This rail runs across the inside of a cabinet door, at the bottom and again at the top; 8,000 a year. The lower one also guides the stay that stops and holds the door.

Measure from the door's inner skin and its vertical centre line, hinge side positive. The stay ends in a 10 mm bush, 28 mm off the skin. It travels along the door from −228 mm, shut, to +82.7 mm at 112°, where it must stop. Under the stay is a round peg, 16 mm across and 3.4 mm thick, which slides on the rail's upper face. At full swing its centre is at +107 mm, 37 mm off the skin, and there it must drop and hold the door with about 2° of play, or 3 mm of slide. Force along the stay: 650 N.

The door opening's edges are at ±255 mm. The door's upright stiffeners end against the rail.

An angle gives a 25 mm leg to weld to the door and a flange standing off it as the track. It is 1.9 mm galvanised steel, laser cut, bent once and powder coated with the door.

The track is a 10.5 mm slot, 0.5 mm wider than the bush. Its hinge-side end is the stop at 112°, where the bush bears with 650 / (10 × 1.9) = 34 MPa. At the other end it runs 6 mm past the shut position, so the stay never stops the door from closing.

The catch is a 17 mm hole stretched by 3 mm, which gives the peg room to drop and the door its play. Almost 10 mm of metal is left between catch and track. The 52 mm flange leaves 6 mm outside the catch.

At 490 mm long, the rail passes the opening's edges as the door swings. Both positions use the same part; at the top the slots stay empty.

CAD program (CadQuery, mm):

```python
"""Door rail. Angle along y, its leg on the door at z = 0. The upper rail's slot and catch stay empty."""

from math import atan2, cos, degrees, radians, sin, sqrt
import cadquery as cq

T = 1.21  # shell, 18 gauge
T2, R2 = 1.9, 2  # rails, stiffeners and base, 14 gauge
DEPTH = 600
DOOR_EDGE = 20
DOOR_GAP = 5
DOOR_X = DEPTH / 2 + DOOR_GAP + DOOR_EDGE
HINGE_X = 316
HINGE_Y = 289
SWING = 112
STAY_L = 345
PEG_BACK = 26
CATCH_W = 17
CATCH_PLAY = 3
POST_X = 260
POST_Y = 115
BUSH_D = 10
TRACK_W = 10.5
TRACK_IN = 28
TRACK_END = -234
TRACK_X = DOOR_X - T - TRACK_IN
DOOR_RAIL_L, DOOR_RAIL_LEG, DOOR_RAIL_FLANGE = 490, 25, 52


def slider(swing):
    """Where the stay's bush lies along the door (y, as if shut), and the stay's heading."""
    dx, dy, a = POST_X - HINGE_X, POST_Y - HINGE_Y, radians(swing)
    post_x = dx * cos(a) + dy * sin(a)
    post_y = dy * cos(a) - dx * sin(a)
    across = TRACK_X - HINGE_X - post_x
    along = -sqrt(STAY_L**2 - across**2)
    return HINGE_Y + post_y + along, swing + degrees(atan2(along, across))


bush, heading = slider(SWING)
stop, slant = bush - (TRACK_W - BUSH_D) / 2, radians(heading - SWING)

part = (
    cq.Workplane("XZ")
    .polyline([
        (0, 0),
        (DOOR_RAIL_LEG, 0),
        (DOOR_RAIL_LEG, T2),
        (T2, T2),
        (T2, DOOR_RAIL_FLANGE),
        (0, DOOR_RAIL_FLANGE),
    ])
    .close()
    .extrude(DOOR_RAIL_L / 2, both=True)
)
part = part.edges("|Y and <X and <Z").fillet(R2 + T2)
part = part.edges(cq.selectors.NearestToPointSelector((T2, 0, T2))).fillet(R2)
part = part.edges("|X and >Z").fillet(5)

track = (
    cq.Workplane("YZ")
    .center((stop + TRACK_END) / 2, TRACK_IN)
    .slot2D(stop - TRACK_END + TRACK_W, TRACK_W)
    .extrude(T2)
)
# The catch for the stay's peg
catch = (
    cq.Workplane("YZ")
    .center(bush - PEG_BACK * sin(slant) - CATCH_PLAY / 2, TRACK_IN + PEG_BACK * cos(slant))
    .slot2D(CATCH_PLAY + CATCH_W, CATCH_W)
    .extrude(T2)
)

result = part.cut(track).cut(catch)
```
